It grips one flat blade of a NEMA 5-15P plug inside an outlet and joins it to a bus wire. Depths are from the outlet's face; the other sizes are from the blade's middle.

1. Blade: 6.35 mm wide, 1.40 to 1.65 mm thick, 16 to 18 mm long.
2. First touch: deeper than 6 mm, where a misplaced plug stops on steel.
3. Grip: two contacts together hold a plug with 13 to 67 N; take friction as 0.3.
4. Support: ledges at 6 mm depth in front, a rib at 23.65 mm behind.
5. Room: 4.2 mm to each side across the blade's thickness, but from 23.65 mm deep only 2.57 mm toward the other blade; 4.3 mm along its width as far as 22.5 mm deep, and behind that 6 mm toward the earth pin and 4.9 mm away from it. Depth ends at 29.1 mm.
6. Bus: a straight 2 mm copper wire along the blade's width, 26.8 mm deep, on the blade's mid-plane. It is soldered.
7. Current: 15 A.
8. Push from the blade: 40 N.

Yearly number: 480,000.

Spring and conductor in one piece means brass: half-hard C260 strip, 0.91 mm thick. At 480,000 a year it is cut in a progressive die and closed on a multi-slide.

Two mirrored leaves rise from a common base and lean in until they are 0.27 mm apart. A 1.5 mm blade spreads each by 0.62 mm. At an estimated 33 N/mm that gives 20 N a leaf, so one contact holds 2 x 20 x 0.3 = 12 N and the pair 24 N. The bending stress at the root is about 20 x 14.5 / 1.1 = 264 MPa, which half-hard brass bears.

The leaves are 8 mm wide, so a blade that sits off centre is still fully covered. Their tips flare by 35° to lead it in; it first touches 7.1 mm deep. The tips' corners are rounded to find their pocket.

A tail bends back from the base's edge on the earth pin's side, with a closed 2.2 mm eye. The wire is threaded through, so it is held even before it is soldered.

The model, in FreeCAD:

```python
"""Blade contact.

z = 0 lies on the back of the base, 23.6 behind the outlet's face, and +z points to that face.
x runs across the blade's thickness, and +y along its width toward the earth pin.
RIM_Z, BASE_Z and BUS_Z are counted from the panel, which lies 6 behind the outlet's face.
"""

import math

import FreeCAD as App
import Part
from FreeCAD import Vector

RIM_Z = 23.1
STRIP, BASE_W, BASE_Z, TIP_R = 0.91, 4.3, 17.6, 1
BLADE_LEAF = (8, 12.9, 12.8, 1.8, 35)  # 0.3 apart, 20 N on a 1.5 blade, which meets them 7 behind the outlet's face: deeper than the 6 where a misplaced plug stops
EYE_D = 2.2
BUS_Z = RIM_Z - 2.3
EYE_Z = BUS_Z - BASE_Z
TAIL_H, TAIL_R = STRIP + EYE_Z + BASE_W / 2, 1


def flange(run, width, height, t, r):
    """A quarter bend, `run` long, that leaves the x axis toward +y, and the wall on it."""
    section = Part.makePolygon([
        Vector(-run / 2, 0, 0),
        Vector(-run / 2, 0, t),
        Vector(run / 2, 0, t),
        Vector(run / 2, 0, 0),
        Vector(-run / 2, 0, 0),
    ])
    bend = Part.Face(section).revolve(Vector(0, 0, 2 * t), Vector(1, 0, 0), 90)
    wall = Part.makeBox(width, t, height - 2 * t, Vector(-width / 2, t, 2 * t))
    corners = [
        e for e in wall.Edges
        if e.BoundBox.ZMin > height - t and e.BoundBox.XLength < t
    ]
    return bend.fuse(wall.makeFillet(r, corners))


def contact(width, length, lean, tip, flare):
    """Two spring leaves on a base, and a tail behind it with a closed eye for the bus."""
    bend_r = 1.5 * STRIP
    leaf, end = math.radians(90 + lean), math.radians(90 - flare)
    middle = (leaf + end) / 2

    def chord(a, b):
        """The step along a bend between the headings a and b."""
        return Vector(
            bend_r * (math.sin(b) - math.sin(a)),
            0,
            bend_r * (math.cos(a) - math.cos(b)),
        )

    p0 = Vector(0, 0, STRIP / 2)
    p1 = Vector(BASE_W / 2, 0, STRIP / 2)
    root = p1 + chord(0, leaf)
    p3 = root + Vector(length * math.cos(leaf), 0, length * math.sin(leaf))
    throat = p3 + chord(end, leaf)
    p5 = throat + Vector(tip * math.cos(end), 0, tip * math.sin(end))
    path = Part.Wire([
        Part.LineSegment(p0, p1).toShape(),
        Part.Arc(p1, p1 + chord(0, leaf / 2), root).toShape(),
        Part.LineSegment(root, p3).toShape(),
        Part.Arc(p3, p3 + chord(middle, leaf), throat).toShape(),
        Part.LineSegment(throat, p5).toShape(),
    ])
    section = Part.makePolygon([
        Vector(0, -width / 2, 0),
        Vector(0, width / 2, 0),
        Vector(0, width / 2, STRIP),
        Vector(0, -width / 2, STRIP),
        Vector(0, -width / 2, 0),
    ])
    half = path.makePipeShell([section], True, False)
    tip_face = max(half.Faces, key=lambda f: f.CenterOfMass.z)
    corners = [e for e in tip_face.Edges if e.BoundBox.YLength < width / 2]
    half = half.makeFillet(TIP_R, corners)  # they lead it into its pocket
    part = half.fuse(half.mirror(Vector(0, 0, 0), Vector(1, 0, 0)))
    tail = (
        flange(BASE_W, BASE_W, TAIL_H, STRIP, TAIL_R)
        .rotated(Vector(0, 0, 0), Vector(0, 1, 0), 180)
        .translated(Vector(0, width / 2, STRIP))
    )
    eye = Part.makeCylinder(
        EYE_D / 2, 2 * width, Vector(0, -width, -EYE_Z), Vector(0, 1, 0)
    )
    return part.fuse(tail).cut(eye).removeSplitter()


result = contact(*BLADE_LEAF)
Part.show(result)
```
